The control cabinet under a moving cockpit needs its top cover. All sizes in mm, x from the cabinet's middle, y forward.

The shell is 520 wide outside and runs from y -465 to 412. It offers M5 threads at x ±244, y -340, 20 and 380. Below the rear edge sit two lamps and a stop button, up to 32 across, at x 0 and ±48, y -437. They must be seen and pressed from above.

A 15 mm cable comes up through an M25 gland at -70, 370. It lies coiled on the cover, and three clips hold it by M5 screws at 158, 240; -73, 240; and 30, 137. Its free turn moves with the cockpit and may brush the side and front edges all day. The cover needs an M5 earth stud at 190, -300. We build five a year.

The moving cable sets the shape: a cut sheet edge would saw into its jacket. So the side and front edges are folded down to a 15 mm skirt, and along them the cable meets rounded bends. The rear edge, away from the coil, stays plain.

The lid is 2 mm DC01, laser-cut, bent, welded at its front corners and powder-coated. The skirt clears the shell by 0.5 mm at each side, so the lid drops on without forcing. The folds stop 5 mm short of the front corners, which lets the brake bend three sides without tearing them. Left open, these two gaps would show the cable cut edges when it slides round a corner. So before coating, each is closed with a welded-in 2 mm corner piece, rounded to 4 mm outside like the bends, and its welds are ground flush inside and out.

At the rear a bay 184 mm wide and 55 mm deep, with 20 mm corner radii, opens the view and reach to the lamps and the button. Six 5.5 mm holes take the lid's screws, a 25.2 mm hole the gland, and three 6.4 mm holes clinch nuts for the clips.

The model, in CadQuery:

```python
"""Cabinet lid."""

import math
import cadquery as cq

CAB_W = 520
CAB_Y0 = -465
CAB_Y1 = 410
CAB_T = 2
LID_BACK = 20
NOTCH_W = 184
NOTCH_L = 55
LID_SCREWS = [(x * (CAB_W / 2 - 16), y) for x in (-1, 1) for y in (-340, 20, 380)]
GLAND_AT, LID_SKIRT, LID_GAP = (-70, 370), 15, 0.5  # the lid's side and front edges are folded down, so that the umbilical meets no cut edge
COIL_AT = (30, 240)
COIL_R = 145
COIL_PITCH = 25
COIL_CLIPS, COIL_CLIP_REACH = [(0, COIL_R), (180, COIL_R - COIL_PITCH), (270, COIL_R - COIL_PITCH)], 17  # bearing and radius; the last clip leaves it only the length that the deck needs
LID_EARTH = (190, -300)
STUD_D = 5
CLEAR = {3: 3.4, 4: 4.5, 5: 5.5, 6: 6.6, 8: 9, 10: 11, 12: 13.5, 16: 17.5}
CLINCH = {4: (5.4, 7.9), 5: (6.4, 8.7)}

COIL_SCREWS = [
    (
        COIL_AT[0] + (r - COIL_CLIP_REACH) * math.cos(math.radians(turn)),
        COIL_AT[1] + (r - COIL_CLIP_REACH) * math.sin(math.radians(turn)),
    )
    for turn, r in COIL_CLIPS
]


def rounded_block(x, y0, y1, z0, z1, r):
    """A block from -x to x, rounded along its top and upright edges except at the y0 end."""
    return (
        cq.Workplane("XY", origin=(0, y0, z0))
        .box(2 * x, y1 - y0, z1 - z0, centered=(True, False, False))
        .edges("(|Z and >Y) or (>Z and (not <Y))")
        .fillet(r)
    )


def make_cabinet_lid():
    # inner faces of the skirt
    x, y0, y1, notch = CAB_W / 2 + LID_GAP, CAB_Y0 + LID_BACK, CAB_Y1 + 2 * CAB_T, NOTCH_W / 2
    hem = CAB_T - LID_SKIRT
    bay = [(-notch, y0), (15 - notch, y0 + NOTCH_L), (notch - 15, y0 + NOTCH_L), (notch, y0)]

    lid = rounded_block(x + CAB_T, y0, y1 + CAB_T, hem, CAB_T, 2 * CAB_T)
    lid = lid.cut(rounded_block(x, y0, y1, hem, 0, CAB_T))

    opening = (
        cq.Workplane("XY")
        .polyline(bay)
        .close()
        .extrude(CAB_T, both=True)
        .edges("|Z and >Y")
        .fillet(20)
    )

    return (
        lid.cut(opening)
        .faces(">Z")
        .workplane(origin=(0, 0, CAB_T))
        .pushPoints(LID_SCREWS)
        .hole(CLEAR[5])
        .pushPoints([GLAND_AT])
        .hole(25.2)
        .pushPoints([LID_EARTH])
        .hole(STUD_D)
        .pushPoints(COIL_SCREWS)
        .hole(CLINCH[5][0])
    )


result = make_cabinet_lid()
```
